An eight-sided robot has slanting corners 224 mm wide, and this panel closes one of them from 25 to 214 mm above the floor. Seen from outside, the end panel adjoins on the left at a turn of 40.3 degrees and the side panel on the right at 49.7. All share one profile: upright to 162, leaning in 18 degrees to 214, then level. A welded post behind the right end has M5 threads 101 right of the middle, 39 and 120 up, and one 96 right, 25 up the slope. The deck under the level part has M3 threads 86 either side, 27 in. Scanners look out just above 214. Trolleys hit the corners, and hands touch them. 200 a year.

A corner gets the most knocks, so it is a panel of its own, held by five screws. It is 1.52 mm DC01, laser-cut and folded twice, by 18 and 72 degrees; straight bends need no die at this volume. Red powder protects it.

Both ends are mitred for half of each turn, so they follow the lean, and each edge stands back 0.2 to leave a seam of 0.4. The level ledge reaches about 79 in from the outer face, closes the body's top below the scanners' view and stiffens the upper edge.

The post is welded and the panel folded, so the holes are generous: 6.5 for M5 and 4 for M3. That lets the panel shift until its seams are even. It is small enough to tumble, which takes the sharp edges off before coating.

CAD program (CadQuery, mm):

```python
"""Corner panel A, seen from outside: x runs right from the middle, y up from the floor, z out from the upright face."""

import math
import cadquery as cq

SKIN = 1.52
BEND_R = 1.5
WIDE = {3: 4, 5: 6.5}  # clearance across bends and welds
SKIRT = (366, 279, 195, 424)  # a quarter of the octagon: x and y of the side's corner, then of the end's
HEM_Z = 25
KNEE_Z = 162
LEDGE_Z = 214
LEAN = 18  # of the shoulder, from upright
LEDGE, SEAM = 60, 0.2
CORNER_SCREW_U, CORNER_SCREW_Z, SHOULDER_SCREW = 101, (39, 120), (96, 25)
LEDGE_SCREW_U, LEDGE_SCREW_IN = 86, 27


def cos(degrees):
    return math.cos(math.radians(degrees))


def tan(degrees):
    return math.tan(math.radians(degrees))


SIDES = (1, -1)


def turns(octagon):
    """The angles by which the outline turns at the side's corner and at the end's."""
    a, b, c, d = octagon
    end = math.degrees(math.atan2(d - b, a - c))
    return 90 - end, end


def tilted(y, z, angle):
    """A place up the panel, turned about x."""
    return cq.Location((0, y, z)) * cq.Location((0, 0, 0), (1, 0, 0), angle)


SHOULDER = tilted(KNEE_Z, 0, -LEAN)


def slab(outline, place=cq.Location()):
    return cq.Workplane(cq.Plane(place)).polyline(outline).close().extrude(-SKIN)


def holes(d, points, depth=10, place=cq.Location()):
    return cq.Workplane(cq.Plane(place)).pushPoints(points).circle(d / 2).extrude(depth, both=True)


def setback(angle):
    """From the sharp outer corner of a bend to where its radius begins."""
    return (BEND_R + SKIN) * tan(angle / 2)


def flange(place, a, b, angle, outline):
    """Bends the sheet under place downward along a to b, and adds the leaf beyond.

    outline: the leaf's corners from b round to a, x from the bend's middle and y from its end. Gives the sheet and the leaf's place.
    """
    half, pivot = (b[0] - a[0]) / 2, -SKIN - BEND_R
    root = place * cq.Location(((a[0] + b[0]) / 2, a[1], 0))
    bend = (
        cq.Workplane(cq.Plane(root * tilted(0, 0, 90)))
        .center(0, -SKIN / 2)
        .rect(2 * half, SKIN)
        .revolve(angle, (0, pivot + SKIN / 2), (-1, pivot + SKIN / 2))
    )
    leaf = root * tilted(0, pivot, -angle) * cq.Location((0, 0, -pivot))
    return bend.union(slab([(-half, 0), (half, 0), *outline], leaf)), leaf


def shell(length, left_turn, right_turn):
    """A panel of the lower shell: skirt, shoulder and ledge, mitred at both ends."""

    def ends(depth, y, middle=0):
        return [
            (depth * tan(left_turn / 2) + SEAM - length / 2 - middle, y),
            (length / 2 - SEAM - depth * tan(right_turn / 2) - middle, y),
        ]

    def middle(depth):
        return depth * (tan(left_turn / 2) - tan(right_turn / 2)) / 2

    knee, crest = setback(LEAN), setback(90 - LEAN)
    rise = (LEDGE_Z - KNEE_Z) / cos(LEAN) - knee - crest
    depth = (LEDGE_Z - KNEE_Z) * tan(LEAN) + crest
    bottom = ends(SKIN, KNEE_Z - knee)
    top = ends(depth, rise, middle(SKIN))
    skirt = slab(ends(SKIN, HEM_Z) + bottom[::-1])
    shoulder, place = flange(cq.Location(), *bottom, LEAN, top[::-1])
    ledge, _ = flange(place, *top, 90 - LEAN, ends(depth + LEDGE, LEDGE, middle(depth))[::-1])
    return skirt.union(shoulder).union(ledge)


ON_LEDGE = tilted(LEDGE_Z, 0, -90)  # y runs inward from the skirt

result = (
    shell(math.dist(SKIRT[:2], SKIRT[2:]), *turns(SKIRT)[::-1])
    .cut(holes(WIDE[5], [(CORNER_SCREW_U, z) for z in CORNER_SCREW_Z]))
    .cut(holes(WIDE[5], [SHOULDER_SCREW], place=SHOULDER))
    .cut(holes(WIDE[3], [(i * LEDGE_SCREW_U, LEDGE_SCREW_IN) for i in SIDES], 3, ON_LEDGE))
)
```
